Design the rod-end cover of an upright air cylinder with a 250 mm bore and a barrel 260 mm outside. A 45 mm rod passes through it, guided by a 45 x 50 x 25 bronze bush and sealed by a lip seal for a 53 mm groove, 6.3 mm wide. A 15 mm steel plate with a 47 mm hole lies on its outer face, and tie rods clamp plate and cover to the barrel. Air at up to 0.8 MPa enters through a valve with a G1/2 thread in the rim, at 6.2 litres a second in the fastest lift. At the end of travel a rubber ring 120 mm across, round the rod, meets the inner face. One hundred a year are needed.

Air pushes on the cover with 0.8 MPa x 47,500 mm² = 38 kN, and the steel plate passes that on to the tie rods. The plate is much the less stiff of the two, so the cover, 42 mm thick with its spigot, bears most of the bending itself. As a disc held at its rim it sees 1.25 x 0.8 MPa x (125 / 42)² = 9 MPa, and about twice that, 18 MPa, at the rod's hole. 6061-T6 aluminium yields at 240 MPa, so the cover can be made of it, turned in one piece with its spigot.

The G1/2 port sets the thickness. At 30 mm it leaves 4.5 mm of metal above and below the thread. From the port a 14 mm passage opens into the cylinder 100 mm off the axis, outside the rubber ring, so the ring can't close it. At 6.2 l/s the air moves there at about 40 m/s.

A 12 mm spigot, 249.9 mm across, centres the barrel and carries a 5 mm O-ring. The bush is pressed in from outside, 25 mm deep against a step, and the plate's 47 mm hole keeps it from coming out. The lip seal's groove lies inboard of the bush, on the pressure side.

The model, in CadQuery:

```python
"""Top cap."""

import cadquery as cq

G12 = 20.96  # ISO 228 pipe thread G1/2
PITCH = 1.814
SEAL = (8.4, 5.7)  # O-ring groove: depth on the diameter, width
BORE = 250
BARREL_D = 260
TOP_CAP_T = 30
SPIGOT = 12
ROD_D = 45
GLAND_SEAL_Z = 33
ROD_SEAL = (53, 6.3)  # ISO 5597 groove for the rod's lip seal
PORT_Z = TOP_CAP_T / 2
RISER = 100
PASSAGE = 14

# Outer face on z = 0, spigot upward.
cap = (
    cq.Workplane("XY")
    .circle(BARREL_D / 2)
    .extrude(TOP_CAP_T)
    .faces("<Z").edges().chamfer(1)
    .faces(">Z").edges().chamfer(0.5)
    .faces(">Z").workplane()
    .circle((BORE - 0.1) / 2)
    .extrude(SPIGOT)
    .faces(">Z").edges().chamfer(1)
)

seal_groove = (
    cq.Workplane("XY", origin=(0, 0, TOP_CAP_T + SPIGOT / 2 - SEAL[1] / 2))
    .circle((BORE + 1) / 2)
    .circle((BORE - SEAL[0]) / 2)
    .extrude(SEAL[1])
)
cap = cap.cut(seal_groove)

cap = (
    cap.faces("<Z").workplane(origin=(0, 0, 0))
    .cboreHole(ROD_D + 0.4, 50, 25)
    .faces("<Z").edges(cq.selectors.RadiusNthSelector(0)).chamfer(1)
)

rod_groove = (
    cq.Workplane("XY", origin=(0, 0, GLAND_SEAL_Z - ROD_SEAL[1] / 2))
    .circle(ROD_SEAL[0] / 2)
    .extrude(ROD_SEAL[1])
)
cap = cap.cut(rod_groove)

# A pipe thread in the side, and the passage from it up into the chamber.
reach = BARREL_D / 2
drill = round(G12 - PITCH, 1)
drill_end = RISER - PASSAGE / 2 - 1
port = (
    cq.Workplane("XZ", origin=(0, 0, PORT_Z))
    .polyline([
        (reach, 0),
        (reach, G12 / 2),
        (reach - 13, G12 / 2),
        (reach - 13, drill / 2),
        (drill_end, drill / 2),
        (drill_end - 0.3 * drill, 0),  # the drill's point
    ])
    .close()
    .revolve(360, (0, 0, 0), (1, 0, 0))
)
passage = cq.Workplane("XY", origin=(RISER, 0, PORT_Z)).circle(PASSAGE / 2).extrude(50)

result = cap.cut(port).cut(passage)
```
